- Lever by which a person frees a motor's brake by hand, so that a dead cart can be towed.
- It fits on a steel stud, M16 with 32 mm of thread, that points level toward the cart's side, 200 mm above the floor.
- From the stud's shoulder to the inside of the side skirt is 678 mm. The skirt slides up until its lower edge is 180 mm above the floor, and a hand reaches in under it.
- The lever swings level, fore and aft, with a pull of up to 150 N at its end.
- It stays on the brake's yoke in normal running, so its weight hangs there all the time.
- Indoor use; it must be easy to spot. Two a cart, 60 a year.

Reach decides the length. At 640 mm the lever ends about 38 mm behind the skirt, where a hand finds it at once and the skirt still slides past.

It is a plain round bar of 25 mm, thick enough to grip. A pull of 150 N bends it most at the end of the threaded bore: 150 × 604 mm on what is left round a 16 mm hole gives about 70 MPa. Aluminium 6061-T6 takes that easily and weighs 0.83 kg. A steel bar of the same size would hang nearly three times as much on the yoke.

The bar is sawn to length and tapped M16 at one end. The thread is 36 mm deep, so the 32 mm stud screws home against its shoulder before it reaches the bottom. A red powder coat makes the lever stand out in the dark under the deck.

The part in OpenSCAD (millimetres):

```openscad
// Release handle. It ends just behind the side skirt, outside the tracks of all wheels.
// It is drawn upright: the tapped end, which meets the stud's shoulder, is at z = 0, and +Z points toward the cart's side.

$fn = 96;

eps = 0.01;

TAP_D = 16;
TAP_DRILL = 14;
RUN_OUT = 5;  // drilled depth under a blind thread
HANDLE_D = 25;
HANDLE_L = 640;
HANDLE_TAP = 36;

// Opens at z = 0 and runs up into the part.
module blind_thread(size, drill, depth) {
    translate([0, 0, -eps]) {
        cylinder(d = size, h = depth + eps);
        cylinder(d = drill, h = depth + RUN_OUT + eps);
    }
}

module handle() {
    difference() {
        cylinder(d = HANDLE_D, h = HANDLE_L);
        blind_thread(TAP_D, TAP_DRILL, HANDLE_TAP);
    }
}

handle();
```
